In an emergency a child must find this key without looking: it stops a toy quadcopter's motors from the middle of the remote, yet a thumb that slides across the case should not catch on it. It works in a 19.0 × 8.4 mm hole with 3.4 mm corners through a 1.5 mm front, above a single switch at the hole's centre whose 2.2 mm plunger tops out 5.0 mm below the front's inner face and moves 0.15 mm at 4 N. Under the front there is room for 24 × 12 mm; the key takes 50 N at its middle, and 200,000 are made a year.

Size makes this key easy to find, and a low top keeps it from catching. It fills its hole at 18.6 × 8 mm but stands only 0.25 mm above the front, and stays 0.1 mm above it at the end of the switch's stroke.

It is an ABS moulding: a hollow cap with a 1 mm wall, a 1.25 mm crown and one stem down to the plunger. The stem's foot is 1.8 mm across and sees 20 MPa at 50 N.

A flange 0.8 mm wide all round holds the key in and rests 0.3 mm under the front. It also helps a press at one end: the key tips until the far flange meets the front, then levers the stem down. That end sinks about 0.6 mm, slightly below the face, so this press needs a test with small thumbs.

The part in CadQuery (millimetres):

```python
"""Stop key."""

from math import radians, tan
import cadquery as cq

DRAFT = 1
CASE_WALL = 1.5
FACE_Z = 25
CEILING_Z = FACE_Z - CASE_WALL
STOP_KEY_SIZE = (18.6, 8)
STOP_KEY_PROUD = 0.25
KEY_FLANGE = 0.8
KEY_FLOAT = 0.3
TACT = (4.2, 3.2, 2.5)  # PTS810 tactile switch
RADIO_T = 1.2
RADIO_Z = 14.8
RADIO_TOP = RADIO_Z + RADIO_T


def key_outline(grow=0):
    return (
        cq.Sketch()
        .rect(STOP_KEY_SIZE[0] + 2 * grow, STOP_KEY_SIZE[1] + 2 * grow)
        .vertices()
        .fillet(3.2 + grow)
        .reset()
    )


def key_loft(z0, grow0, z1, grow1):
    """A solid between two level key outlines."""
    return (
        cq.Workplane("XY", origin=(0, 0, z0))
        .placeSketch(
            key_outline(grow0),
            key_outline(grow1).moved(cq.Location((0, 0, z1 - z0))),
        )
        .loft()
    )


def make_stop_key():
    """A hollow cap with a flange under the front and a stem down to its switch; z = 0 is the flange's top."""
    top = KEY_FLOAT + CASE_WALL + STOP_KEY_PROUD
    lean = top * tan(radians(DRAFT))
    cap = key_loft(0, 0, top, -lean).faces(">Z").edges().fillet(0.6)
    flange = (
        cq.Workplane("XY", origin=(0, 0, -1))
        .placeSketch(key_outline(KEY_FLANGE))
        .extrude(1)
    )
    hollow = key_loft(-1, -1, top - 1.25, -1 - lean)
    foot = RADIO_TOP + TACT[2] - CEILING_Z + KEY_FLOAT
    stem = cq.Solid.makeCone(0.9, 1, top - 1.25 - foot, cq.Vector(0, 0, foot))
    return cap.union(flange).cut(hollow).union(cq.Workplane(obj=stem))


result = make_stop_key()
```
